Each of the three poles of a 35 kV indoor breaker is worked by a crank with two cheeks, 6 mm thick. Their inner faces stand 13.5 mm either side of the crank's middle plane. One pin design has to serve both moving joints of the crank:

- Lifting joint: slots 12.2 mm wide in the cheeks. Between them is a spring cup with a reamed 12 mm hole, through walls 10 to 13 mm from the middle plane. Load 2.6 kN.
- Link joint: reamed 12 mm holes in the cheeks and in two link flats, which lie 8 to 13 mm from the middle plane. Load 3.2 kN.

The crank swings 30 degrees, for 10,000 operations, in air with some dust and condensation. To set the contacts, a fitter draws the lifting pin out sideways through an opening 22 mm wide. We need 6,000 pins a year.

Both joints have 12 mm holes and the same 39 mm across the cheeks, so one headed pin fits both. The link joint loads it harder. Each side carries 1.6 kN over 6 mm, from the middle of a flat to the middle of a cheek. That is 9.6 N m on 168 mm³, or 57 MPa.

Wear matters more than strength, because the pin slides in the cheeks' slots. It is therefore turned from 42CrMo4, hardened and ground to 11.96 mm, which leaves 0.04 mm in the reamed holes. It is blackened and then greased, as bare steel would rust in the condensation. A round relief under the head lets the grinding wheel run out.

The 16 mm head laps the 12.2 mm slot by 1.9 mm each side and still passes the 22 mm opening. A circlip holds the other end, so the pin can be drawn for setting. Its groove starts 39.4 mm from the head and is 0.1 mm wider than the 1 mm ring, which leaves 0.5 mm of end play. The tip is chamfered 0.6 mm to find the holes.

The part in FreeCAD (millimetres):

```python
"""Crank pin. z = 0 is the underside of its head, 19.7 mm from the crank's middle plane; the shank points to -z."""

import FreeCAD as App
import Part
from FreeCAD import Vector

PLAY = 0.04
END_PLAY = 0.2
RELIEF_R = 0.5
CIRCLIPS = {8: (7.6, 0.8, 3.2), 10: (9.6, 1, 3.3), 12: (11.5, 1, 3.3), 15: (14.3, 1, 3.6), 20: (19, 1.2, 4), 25: (23.9, 1.2, 4.4)}  # DIN 471: groove, thickness, lug
PIN_D = 12
CHEEK_T = 6
CHEEK_Y = 13.5


def groove(floor_d, z0, z1, depth=4):
    base = Vector(0, 0, min(z0, z1))
    height = abs(z1 - z0)
    outer = Part.makeCylinder(floor_d / 2 + depth, height, base)
    return outer.cut(Part.makeCylinder(floor_d / 2, height, base))


def circlip_groove(d, z, way):
    floor_d, thickness, _ = CIRCLIPS[d]
    return groove(floor_d, z, z + way * (thickness + 0.1))


def relief(d, shoulder, way):
    """A round undercut beside a shoulder, for the grinding wheel to run out in."""
    return Part.makeTorus(d / 2, RELIEF_R, Vector(0, 0, shoulder + way * RELIEF_R))


def lead_in(part, size, end):
    """Chamfers the outer rim at one end of a turned piece."""
    rims = [e for e in part.Edges if isinstance(e.Curve, Part.Circle)]
    rims.sort(key=lambda e: e.Curve.Center.z)
    return part.makeChamfer(size, [rims[end]])


CRANK_GRIP = 2 * (CHEEK_Y + CHEEK_T + END_PLAY)
d = PIN_D
grip = CRANK_GRIP

head = Part.makeCylinder((d + 4) / 2, 2.5)
head = lead_in(head, 0.6, -1)

shank = Part.makeCylinder((d - PLAY) / 2, grip + 3.5, Vector(0, 0, -grip - 3.5))
shank = lead_in(shank, 0.6, 0)
shank = shank.cut(relief(d, 0, -1))
shank = shank.cut(circlip_groove(d, -grip, -1))

pin = head.fuse(shank).removeSplitter()

result = pin
Part.show(result)
```
